- Back half of a 120 mm ball-shaped toy robot that gets dropped. Datum: ball centre; x right, z up; mm.
- Front half: meets on the vertical plane through the centre, tongue 0.9 × 1.5 at radius 58. Four 2.6 screws at (x, z) (-42.5, 29.5), (±52, -19), (52, 16.5); the first pair of bosses meets 10 ahead.
- Tyres: 55 diameter, 25 to 46 out each side; axle 12 ahead, 24.5 below.
- Top cap: radius 57.85. Its edge lies under this half's rim, which is 37.5 up in the middle and falls 10° to the right, and rests at (x, z) (-33, 41.2) and (33, 29.6), 25 N each.
- Floor plate: radius 37.8, underside 45 below. Its top, 43 below, carries the ball on ribs at x ±19.5, two in each half, which stand in 1.7 wide notches in its lip.
- Arm stems: 14 hexagons on the x axis.
- Circuit board: face 40.5 behind, screws (±12, ±23). It carries switches for four 10 mm buttons at x 0, z ±6.7 and ±20.1, a 4 mm slide switch at (17.7, -2), whose knob is 7.6 × 8.4 and reaches 54.55 behind with its ridges, and USB-C at (-18, 0), mouth 51 behind, grip 12.35 × 6.5.
- Port cover: 25 × 11, centre (-19.5, 0), on a 2.8 tether at (-28.5, 0).
- 60,000 a year.

Everything on this face points backwards, so I mould it in ABS between two halves that open along that line, with no slides. The wall is 2 mm.

The wheel openings have a radius of 30 mm, 2.5 mm clear of the tyres. Screw heads sit in deep wells on 3 mm seats. The cap's load lands on ribs 1.2 mm thick and 5.5 mm high, so 25 N, some 3 mm in from the wall, bends them at about 75 N·mm / 6 mm³ = 12 MPa.

Button holes are 10.4 mm and run inward as guides, with a small rib beside each to stop its button turning. The slide switch gets a recess with 30° sides, so a finger reaches the knob but a flat surface doesn't. The USB pocket is 13 × 7.5 mm, which passes the largest grip if its corners are rounded by 1.1 mm. Round it lies a bed 1.6 mm deep for the cover, 1.5 mm longer than needed to let a fingernail in. The tether slides in a 3.1 mm hole with a flared mouth.

The model, in CadQuery:

```python
"""Rear shell. From the ball's centre, x points right, y up and z backwards; hand is 1 for this half.

The shell screws and the cap's seats are listed in the brief's axes: z up, and y ahead."""

import math
import cadquery as cq

WALL, THIN = 2, 1.6  # the shell, and what lies behind and round its recesses
DRAFT, FINE = 1, 0.6  # degrees, on outer walls and on deep ones
GAP = 0.2  # a side, round keys and windows
PILOT = 2.1
CLEAR = 2.9
BOSS = 5.4
WELL = 5.8
WELL_BOSS = 8.6
R = 60
HEIGHT = 52  # of its middle above the floor
R_IN, R_MID = R - WALL, R - WALL / 2
BELLY_Z, BELLY_R = -45, 38  # flat underside, and the opening that the chassis closes
SEAM_X, SEAM_R = 47.3, 36.2  # root of the seam round each side dome: a groove, for the domes are moulded with the shells
RIM_Z, RIM_TILT = 37.5, 10  # the crown's rim falls to the right
EAR_X, EAR_R = 45.5, 36.8  # the right dome stands up beside the cap
BLEND = 0.6  # on the crown's rim and the slider's bay
LIP, LIP_H = 0.9, 1.5  # tongue of the front shell
SHELL_SCREWS = [(-42.5, 29.5, 10), (-52, -19, 0), (52, 16.5, 0), (52, -19, 0)]  # x, z, and the y at which the bosses meet
SHELL_SEAT = 3  # under their heads
RIB_X, RIB_Y, RIB_T, RIB_H = 19.5, 29.5, 1.2, 7  # four ribs carry the ball on the chassis
CAP_R = R_IN - 0.15
CAP_WALL = 1.8
CAP_FLANGE = 3.5
LEDGE_X, LEDGE_H = 33, 5.5  # four ribs in the shells bear the cap's edge when a hand leans on it
LEDGE_NOTCH = 1.5
KEY_SEAT = 55.5
KEY_FLANGE = 1.2
KEY_RIB = (1.7, 1)
BUTTON_D = 10
BUTTON_PITCH = 13.4
BUTTON_TOP = 63
BUTTON_SPOTS = [(0, k * BUTTON_PITCH) for k in (1.5, 0.5, -0.5, -1.5)]
BAY_AT, BAY_W, BAY_H, BAY_FLOOR, BAY_FLARE = (17.7, -2), 13.2, 16.6, 52, 30  # the slider's recess
KNOB_W = 7.6
KNOB_H = 8.4
SLIDE = 4
SLIDE_SPARE = 0.3  # at each end of the knob's window, so that the switch reaches its own ends
COVER_X, COVER_L, COVER_W, COVER_T = -19.5, 25, 11, 1.6
TETHER_X = -28.5
TETHER_HOLE = 3.1
TETHER_SEAT = 47.5
TETHER_GUIDE = 2
USB_X, USB_FLOOR, USB_POCKET = -18, 51.1, (13, 7.5)  # room for the grip of a USB-C plug
USB_SHELL = (8.9, 3.2)
REAR_Y = 40.5  # outer face of the rear board
REAR_SCREWS = [(i * 12, j * 23) for i in (-1, 1) for j in (-1, 1)]
AXLE_Y = 12
TYRE_R = 27.5
AXLE_Z = TYRE_R - HEIGHT
ARCH_R, ARCH_IN, ARCH_OUT = 30, 23.7, 48.1  # openings in the shells
FLOAT = 0.15
DECK_Z = BELLY_Z + WALL
STEM_AF = 14


def slope(degrees):
    return math.tan(math.radians(degrees))


def polar(length, degrees, start=(0, 0)):
    return start[0] + length * math.cos(math.radians(degrees)), start[1] + length * math.sin(math.radians(degrees))


def rise(radius, *across):
    """How high a ball of that radius stands at that distance from its axis."""
    return math.sqrt(radius**2 - sum(v * v for v in across))


def globe(radius):
    return cq.Workplane(cq.Plane((0, 0, 0), (0, 0, -1), (1, 0, 0))).sphere(radius)


def beyond(point, way):
    """All that lies on one side of a plane."""
    return cq.Workplane(cq.Plane(point, normal=way)).box(8 * R, 8 * R, 4 * R, centered=(True, True, False))


def posts(spots, z0, z1, d, degrees=0):
    """Bosses, pins or holes: d across at z0, widening by the draft toward z1."""
    length = abs(z1 - z0)
    foot, way = cq.Vector(0, 0, 0), cq.Vector(0, 0, z1 - z0)
    if degrees:
        post = cq.Solid.makeCone(d / 2, d / 2 + length * slope(degrees), length, foot, way)
    else:
        post = cq.Solid.makeCylinder(d / 2, length, foot, way)
    return cq.Workplane(origin=(0, 0, z0)).pushPoints(spots).eachpoint(lambda loc: post.moved(loc), True)


def oblong(w, h, corner=0):
    """A rectangle with round corners; with corners of half its width, a slot."""
    if corner > min(w, h) / 2 - 0.001:
        return cq.Sketch().slot(abs(w - h), min(w, h), 90 if h > w else 0)
    if corner > 0:
        return cq.Sketch().rect(w, h).vertices().fillet(corner).reset()
    return cq.Sketch().rect(w, h)


def pad(spot, z0, z1, w, h, corner=0, degrees=0, turn=0):
    """A block, rib or pocket: w by h at z0, widening by the draft toward z1."""
    length = z1 - z0
    outline = oblong(w, h, corner)
    if degrees:
        spread = length * slope(degrees)
        top = oblong(w + 2 * spread, h + 2 * spread, corner + spread if corner else 0)
        body = cq.Workplane().placeSketch(outline, top.moved(cq.Location((0, 0, length)))).loft(ruled=True)
    else:
        body = cq.Workplane().placeSketch(outline).extrude(length)
    return body.rotate((0, 0, 0), (0, 0, 1), turn).translate((*spot, z0))


def above(radius, spot, w, h, degrees=0):
    """A slot that stands on a ball of that radius and reaches out past the shell."""
    foot = rise(radius, abs(spot[0]) + w / 2, abs(spot[1]) + h / 2) - 1
    return pad(spot, foot, R + 3, w, h, min(w, h) / 2, degrees).cut(globe(radius))


def edges_on(part, radius, test):
    """The edges that lie on a ball of that radius and pass the test all along."""

    def passes(edge):
        spots = [edge.positionAt(t) for t in (0.1, 0.5, 0.9)]
        return all(abs(at.Length - radius) < 0.01 and test(at) for at in spots)

    return part.edges().filter(passes)


def key_ribs(spots, d, travel):
    """Beside each key's hole, toward the ball's axis; they stay in the flanges' notches through the whole stroke."""
    ribs = cq.Workplane()
    for x, y in spots:
        way, face = math.degrees(math.atan2(y, x)), math.hypot(x, y) - d / 2 - 2 * GAP
        start = rise(KEY_SEAT - KEY_FLANGE, face) - travel - 0.8
        ribs = ribs.union(pad(polar(face - KEY_RIB[0] / 2, way), start, R, *KEY_RIB, degrees=FINE, turn=way))
    return ribs


def crown_opening(hand):
    return (
        beyond((hand * (SEAM_X + GAP), 0, 0), (-hand, 0, 0))
        .cut(cq.Workplane("ZY", origin=(R, 0, 0)).circle(EAR_R).extrude(2 * R))
        .union(beyond((hand * EAR_X, 0, 0), (-hand, 0, slope(DRAFT))))
        .intersect(beyond((0, RIM_Z, 0), (hand * slope(RIM_TILT), 1, slope(DRAFT))))
    )


def wheel_arches(hand):
    return (
        cq.Workplane("ZY", origin=(R, AXLE_Z, -hand * AXLE_Y))
        .circle(ARCH_R)
        .extrude(2 * R)
        .intersect(beyond((ARCH_IN, 0, 0), (1, 0, -slope(DRAFT))))
        .intersect(beyond((ARCH_OUT, 0, 0), (-1, 0, -slope(DRAFT))))
        .mirror("YZ", union=True)
    )


def shell_spots(hand):
    return [((hand * x, z), -hand * y) for x, z, y in SHELL_SCREWS]


def shell_blank():
    """Half the hollow ball, with the grooves round its side domes."""
    section = (
        cq.Sketch()
        .circle(R)
        .circle(R_IN, mode="s")
        .push([(0, -R)])
        .rect(3 * R, 2 * R, mode="s")
        .reset()
    )
    groove = [(SEAM_X, SEAM_R), (SEAM_X + 3, SEAM_R), (SEAM_X - GAP, SEAM_R + 3), (SEAM_X, SEAM_R)]
    for s in (-1, 1):
        section = section.polygon([(s * x, y) for x, y in groove], mode="s")
    return cq.Workplane().placeSketch(section).revolve(180, (0, 0, 0), (1, 0, 0))


def shoulder_sockets():
    corner = (STEM_AF / 2 + FLOAT) / math.cos(math.radians(30))
    return (
        cq.Workplane("YZ")
        .polyline([polar(corner, 60 * k) for k in range(6)])
        .close()
        .extrude(R + 1, both=True)
    )


def shell_openings(shell, hand):
    belly = cq.Workplane(cq.Plane((0, DECK_Z, 0), (0, 0, -1), (0, -1, 0))).circle(BELLY_R).extrude(2 * WALL)
    return (
        shell.cut(crown_opening(hand))
        .cut(wheel_arches(hand))
        .cut(beyond((0, BELLY_Z - GAP, 0), (0, -1, slope(FINE))))
        .cut(belly)
        .cut(shoulder_sockets())
    )


def crown_rim(shell, hand):
    """The outer edge of the opening for the crown."""
    return edges_on(shell, R, lambda at: abs(at.y - RIM_Z + hand * at.x * slope(RIM_TILT) + at.z * slope(DRAFT)) < 0.01)


def chassis_ribs():
    ribs = cq.Workplane()
    for s in (-1, 1):
        ribs = ribs.union(pad((s * RIB_X, DECK_Z + RIB_H / 2 + 0.05), RIB_Y, R, RIB_T, RIB_H, degrees=FINE))
    return ribs


def ledge_seats():
    """The floors of the cap's notches: x and z."""
    return [(x, RIM_Z - CAP_FLANGE + LEDGE_NOTCH - x * slope(RIM_TILT)) for x in (-LEDGE_X, LEDGE_X)]


def cap_ledges(hand):
    ledges = cq.Workplane()
    for x, seat in ledge_seats():
        top = seat - 0.1
        start = rise(CAP_R - CAP_WALL, x, top) - 0.7
        ledges = ledges.union(pad((hand * x, top - LEDGE_H / 2), start, R, RIB_T, LEDGE_H, degrees=FINE))
    return ledges


def web(spot, z0, thick):
    """Ties a boss to the wall."""
    way = math.degrees(math.atan2(spot[1], spot[0]))
    return pad(polar(5, way, spot), z0, R, 10, thick, degrees=FINE, turn=way)


def rear_recesses():
    """What is sunk into the back from outside: screw wells, the slider's bay and the charging port."""
    room = cq.Workplane()
    for spot, z in shell_spots(1):
        room = room.union(posts([spot], z + SHELL_SEAT, R - 15, WELL - GAP, FINE))
    return (
        room.union(pad(BAY_AT, BAY_FLOOR, R + 1, BAY_W, BAY_H, 1, BAY_FLARE))
        .cut(pad(BAY_AT, BAY_FLOOR, BAY_FLOOR + 1, KNOB_W + 3, KNOB_H + SLIDE + 2.4, 1.5))  # frame round the knob
        .union(above(R - COVER_T, (COVER_X + 0.75, 0), COVER_L + 2 * GAP + 1.5, COVER_W + 2 * GAP))  # longer by a finger nail
        .union(pad((USB_X, 0), USB_FLOOR, R, *USB_POCKET, 2.5, DRAFT))
        .union(posts([(TETHER_X, 0)], TETHER_SEAT + TETHER_GUIDE, R - 6, TETHER_HOLE, 20))  # leads the barb in
    )


inside = cq.Workplane()
for spot, z in shell_spots(1):
    inside = inside.union(posts([spot], z, R, WELL_BOSS, FINE))
    if z:
        inside = inside.union(web(spot, 0, RIB_T))
inside = (
    inside.union(posts(REAR_SCREWS, REAR_Y, R, BOSS, DRAFT))
    .union(chassis_ribs())
    .union(cap_ledges(1))
    .union(above(KEY_SEAT, (0, 0), BUTTON_D + 2.8, 3 * BUTTON_PITCH + BUTTON_D + 2.8, DRAFT))  # guides the buttons
    .union(key_ribs(BUTTON_SPOTS, BUTTON_D, BUTTON_TOP - R))
    .union(pad(BAY_AT, BAY_FLOOR - THIN, R, BAY_W + 2, BAY_H + 2, 2, BAY_FLARE))
    .union(above(R - COVER_T - THIN, (COVER_X, 0), COVER_L + 4, COVER_W + 4))
    .union(pad((USB_X, 0), USB_FLOOR - THIN, R, USB_POCKET[0] + 2 * THIN, USB_POCKET[1] + 2 * THIN, 4, DRAFT))
    .union(posts([(TETHER_X, 0)], TETHER_SEAT, R, 2 * TETHER_HOLE, DRAFT))
    .intersect(globe(R_MID))
)

lip_room = cq.Workplane().circle(R_IN + LIP + FLOAT).circle(R_IN - 0.2).extrude(LIP_H + GAP)
shell = shell_blank().union(inside).cut(lip_room)
shell = shell_openings(shell, 1).cut(rear_recesses())
shell = crown_rim(shell, 1).fillet(BLEND)
shell = edges_on(shell, R, lambda at: abs(at.x - BAY_AT[0]) < BAY_W and abs(at.y - BAY_AT[1]) < BAY_H).fillet(BLEND)
for spot, z in shell_spots(1):
    shell = shell.cut(posts([spot], z, z + SHELL_SEAT, CLEAR))
shell = (
    shell.cut(posts(BUTTON_SPOTS, R + 1, R - 12, BUTTON_D + 2 * GAP, FINE))
    .cut(pad(BAY_AT, BAY_FLOOR - THIN, BAY_FLOOR + 1, KNOB_W + 2 * GAP, KNOB_H + SLIDE + 2 * SLIDE_SPARE, 0.5))
    .cut(pad((USB_X, 0), USB_FLOOR - THIN, USB_FLOOR, USB_SHELL[0] + 2 * GAP, USB_SHELL[1] + 2 * GAP, 1.4))
    .cut(posts([(TETHER_X, 0)], TETHER_SEAT, TETHER_SEAT + TETHER_GUIDE, TETHER_HOLE))
)
# Pilot holes with chamfered mouths, cored only so far that the skin over them doesn't sink
for spot in REAR_SCREWS:
    end = round(rise(R - 1.4, math.hypot(*spot) + PILOT / 2), 1)
    shell = shell.cut(posts([spot], REAR_Y, end, PILOT, -FINE))
    shell = shell.cut(posts([spot], REAR_Y + 0.3, REAR_Y - 0.3, PILOT, 45))

result = shell
```
